A take-out robot of about 26 kg needs a piece that joins its base plate to a press's bracket and holds the base 18 mm above it; 150 are needed a year. Measured from the rear of the bracket's two 8 mm dowels, the front one stands 160 mm ahead on the centre line, and four M10 bolts come up from below at 20 mm behind and 120 mm ahead, 22 mm to either side, while the base offers M8 threads in its underside at 15 and 145 mm ahead, 42 mm to either side, and two 6 mm dowels that stand 7 mm out, at 45 mm ahead and 20 mm left, and 100 mm ahead and 30 mm right. A crash stop of the arm twists the joint about its long axis with some 110 N m, and nothing may stand out below toward the bracket.

The piece spaces, locates and carries a twist, so a plain plate of 220 x 110 x 18 mm does it, milled from 6061 and anodised. It weighs 1.1 kg.

The two bolt patterns do not overlap, so each has its own holes. The M8 screws go up into the base from counterbores 15 mm wide and 9 mm deep, which sink their 8 mm heads below the bracket's face and leave 9 mm of plate under them. The bracket's bolts get M10 threads through the full 18 mm.

At 110 N m the pull is 110 / 0.044 / 2 = 1.25 kN on each M10 and 110 / 0.084 / 2 = 0.65 kN on each M8, little for either.

All dowel holes are reamed through. Every hole opens on the bracket's side, so one set-up on the mill places both patterns to each other.

The part in build123d (millimetres):

```python
"""Mount block.

x runs ahead and y to the left; the rear 8 mm dowel stands at x = -250, y = 0. The face on the bracket is z = 0, and the base lies on top.
"""

import math
from collections import namedtuple
from build123d import *

MOUNT_T, MOUNT_X, MOUNT_W = 18, (-290, -70), 110  # the block that is bolted to the press
MOUNT_SCREWS = [(x, y) for x in (-235, -105) for y in (-42, 42)]
MOUNT_DOWELS = [(-205, 20), (-150, -30)]
PRESS_BOLTS = [(x, y) for x in (-270, -130) for y in (-22, 22)]
PRESS_DOWELS = [(-250, 0), (-90, 0)]
ABSORBER_THREAD = (20, 1.5)
G_1_8 = (9.73, 0.907)
PITCH = {2: 0.4, 2.5: 0.45, 3: 0.5, 4: 0.7, 5: 0.8, 6: 1, 8: 1.25, 10: 1.5, G_1_8[0]: G_1_8[1], ABSORBER_THREAD[0]: ABSORBER_THREAD[1]}
CLEARANCE = {2: 2.4, 2.5: 2.9, 3: 3.4, 4: 4.5, 5: 5.5, 6: 6.6, 8: 9}
COUNTERBORE = {4: 8, 5: 10, 6: 11, 8: 15}
DOWEL_FIT = 0.02  # under size where a dowel is pressed, over size where it slips
DOWN = (0, 0, -1)
Holes = namedtuple("Holes", "kind d depth out points through head")


def tapped(size, depth, out, points, through=False):
    return Holes("tap", size, depth, out, points, through, None)


def reamed(d, depth, out, points, through=False):
    return Holes("ream", d, depth, out, points, through, None)


def counterbored(size, depth, sunk, out, points):
    return Holes("drill", CLEARANCE[size], depth, out, points, True, (COUNTERBORE[size], sunk))


def pilot(holes):
    """Diameter and depth of the drill that makes these holes, or opens them for the tap or reamer."""
    if holes.kind == "tap":
        d = holes.d - PITCH[holes.d]
        return round(d, 2 if d < 3 else 1), holes.depth + 2 * PITCH[holes.d]
    if holes.kind == "ream":
        return round(holes.d - 0.2, 1), holes.depth + 1
    return holes.d, holes.depth


def turned(outline):
    """A solid of revolution about Z from (radius, z) corners."""
    with BuildPart() as solid:
        with BuildSketch(Plane.XZ):
            Polygon(*outline, align=None)
        revolve(axis=Axis.Z)
    return solid.part


def cut_holes(table):
    """Cuts a table of holes into the piece that is being built."""
    for holes in table:
        r = holes.d / 2
        wall = [(holes.head[0] / 2, 0), (holes.head[0] / 2, -holes.head[1]), (r, -holes.head[1])] if holes.head else [(r, 0)]
        wall.append((r, -holes.depth))
        d, depth = pilot(holes)
        if holes.through:
            wall.append((0, -holes.depth))
        else:
            wall += [(d / 2, -holes.depth), (d / 2, -depth)] if holes.kind != "drill" else []
            wall.append((0, -depth - d / 2 / math.tan(math.radians(59))))
        tool = turned([(0, 1), (wall[0][0], 1), *wall[1:]])
        with Locations(*[Plane(point, z_dir=holes.out) for point in holes.points]):
            add(tool, mode=Mode.SUBTRACT)


def level(points, z):
    return [(x, y, z) for x, y in points]


MOUNT_GRIP = 9
MOUNT_HOLES = [
    counterbored(8, MOUNT_T, MOUNT_T - MOUNT_GRIP, DOWN, level(MOUNT_SCREWS, 0)),
    tapped(10, MOUNT_T, DOWN, level(PRESS_BOLTS, 0), True),  # for the four M10 bolts of the press's bracket; its two 8 mm dowels go into the 8 H7 holes below
    reamed(8, MOUNT_T, DOWN, level(PRESS_DOWELS, 0), True),
    reamed(6 + DOWEL_FIT, MOUNT_T, DOWN, level(MOUNT_DOWELS, 0), True),
]

with BuildPart() as block:
    with BuildSketch():
        with Locations((sum(MOUNT_X) / 2, 0)):
            RectangleRounded(MOUNT_X[1] - MOUNT_X[0], MOUNT_W, 5)
    extrude(amount=MOUNT_T)
    cut_holes(MOUNT_HOLES)

result = block.part
```
